Closed sample tubes on a shaking block need a cover through which they can be watched. Datum: the ledge that it stands on.
- Block outline: 149 × 122 mm, corners 15 mm, with a notch in the rear for a finger, 61 mm wide at its mouth and 36 mm at its floor, 16.5 mm deep.
- Inside the ledge a wall rises 7 mm, set in by 2.8 mm and leaning inward 3°. It has beads at x ±48, front and rear, 10 mm wide and 0.55 mm proud at height 2.
- Tubes stand up to 17 mm high.
- The block orbits with 66 m/s²; the cover may neither come off nor rattle.
- One hand lifts it with under 20 N, gloves on.
- Warm, damp air inside, over a block that heats to 105 °C; wiped with ethanol or mild detergent.
- 2,000 a year.

Clear polycarbonate is tough, which suits a cover that snaps on, and softens only near 145 °C, well above the block's 105 °C. It is moulded in a polished tool with 2 mm walls, which grow to about 3 mm at the grips and beads, and 22 mm of height leaves 3 mm above the tubes.

- Inside, four small beads, 0.25 mm proud, pass under those of the block. The walls are 0.3 mm apart, so the overlap is 0.25 + 0.55 − 0.3 = 0.5 mm. I expect about 15 N to release it, to be tested.
- Shaking moves its 70 g with 0.07 × 66 = 5 N. Lugs on the inner side walls take up the 0.3 mm gap at the foot of the block's wall, so that it does not rattle from side to side. Fore and aft the block's beads do this: 0.55 mm proud in a 0.3 mm gap, they keep the cover's walls sprung out by at least 0.25 mm. Polycarbonate slackens under a standing strain when warm, and ethanol can craze it, so the hold and the walls are also to be tested after long warm running and wiping.
- Grips at both sides, 60 mm long, stand out about 6 mm, enough for gloved fingertips. The mould's parting steps up beneath them, which saves slides.
- The rear follows the notch and leaves the finger's way free.
- The sides taper 3° for draft.

The part in CadQuery (millimetres):

```python
"""Lid."""

import math
import cadquery as cq

SKIN, JACKET_W, JACKET_L, JACKET_R = 2, 149, 122, 15
NOTCH_Y, NOTCH_MOUTH, NOTCH_FLOOR, NOTCH_R = 44.5, 61, 36, 9
LID_INSET, STEP_INSET, STEP_DRAFT, LID_H = 0.5, 2.8, 3, 22
GRIP_X, GRIP_L, GRIP_Z, LUG_PITCH, LUG_W = 80, 60, 12, 96, 10
LID_BEAD = [(0, 0), (0.25, 1), (0, 2.2)]


def tan(angle):
    return math.tan(math.radians(angle))


def rounded(w, l, r, points=((0, 0),)):
    return cq.Sketch().push(points).rect(w, l).reset().vertices().fillet(r)


def notched(inset):
    """Outline of block and lid, with the notch for the finger."""
    x, y = JACKET_W / 2, JACKET_L / 2
    half = [(x, -y), (x, y), (NOTCH_MOUTH / 2, y), (NOTCH_FLOOR / 2, NOTCH_Y)]
    points = half + [(-u, v) for u, v in half[::-1]]
    wire = cq.Wire.makePolygon([cq.Vector(u, v, 0) for u, v in points], close=True)
    wire = wire.fillet2D(NOTCH_R, [v for v in wire.Vertices() if abs(v.X) < x - 1])
    wire = wire.fillet2D(JACKET_R, [v for v in wire.Vertices() if abs(v.X) > x - 1])
    return cq.Workplane("XY").newObject([wire]).toPending().offset2D(-inset)


def beads(inset, profile):
    """Two in front and two behind, pointing inward from the wall that stands inset from the block's outline."""
    points = [(-0.5, profile[0][1]), *profile, (-0.5, profile[-1][1])]
    return (
        cq.Workplane("YZ", origin=(LUG_PITCH / 2, 0, 0))
        .polyline([(JACKET_L / 2 - inset - z * tan(STEP_DRAFT) - proud, z) for proud, z in points])
        .close()
        .extrude(LUG_W / 2, both=True)
        .mirror("XZ", union=True)
        .mirror("YZ", union=True)
    )


def lid_body(inset=0):
    return (
        notched(LID_INSET + inset)
        .extrude(LID_H - inset, taper=STEP_DRAFT)
        .faces(">Z")
        .edges()
        .fillet(2.5 - inset)
    )


def under_grips(w):
    """A flat under each grip, on which the mould's halves shut."""
    return (
        cq.Workplane("XY")
        .rect(w - 0.4, GRIP_L + 1.2)
        .workplane(offset=GRIP_Z)
        .rect(w, GRIP_L)
        .loft()
    )


side, front = JACKET_W / 2 - LID_INSET, JACKET_L / 2 - LID_INSET

grips = (
    cq.Workplane("XY", origin=(0, 0, GRIP_Z))
    .placeSketch(rounded(2 * GRIP_X, GRIP_L, 4))
    .extrude(SKIN, taper=STEP_DRAFT)
)
lugs = (
    cq.Workplane("XY")
    .placeSketch(rounded(LUG_W, 2 * front + 1.6, 0.6, [(-LUG_PITCH / 2, 0), (LUG_PITCH / 2, 0)]))
    .extrude(2.5, taper=STEP_DRAFT)
)
# sprue pad
sprue_pad = cq.Workplane(obj=cq.Solid.makeCone(3.5, 3.2, 0.3, cq.Vector(0, 0, LID_H)))

# lugs that take up the side play
play_x = (JACKET_W - 2 * STEP_INSET + 1) / 2
side_lugs = (
    cq.Workplane(cq.Plane((0, 0, 9), (1, 0, 0), (0, 0, -1)))
    .placeSketch(rounded(1.2, LUG_W, 0.3, [(-play_x, 0), (play_x, 0)]))
    .extrude(9, taper=0.5)
)

result = (
    lid_body()
    .union(under_grips(2 * side + 0.6))
    .union(grips)
    .union(lugs)
    .union(sprue_pad)
    .cut(lid_body(SKIN))
    .union(beads(LID_INSET + SKIN, LID_BEAD))
    .union(side_lugs)
)
```
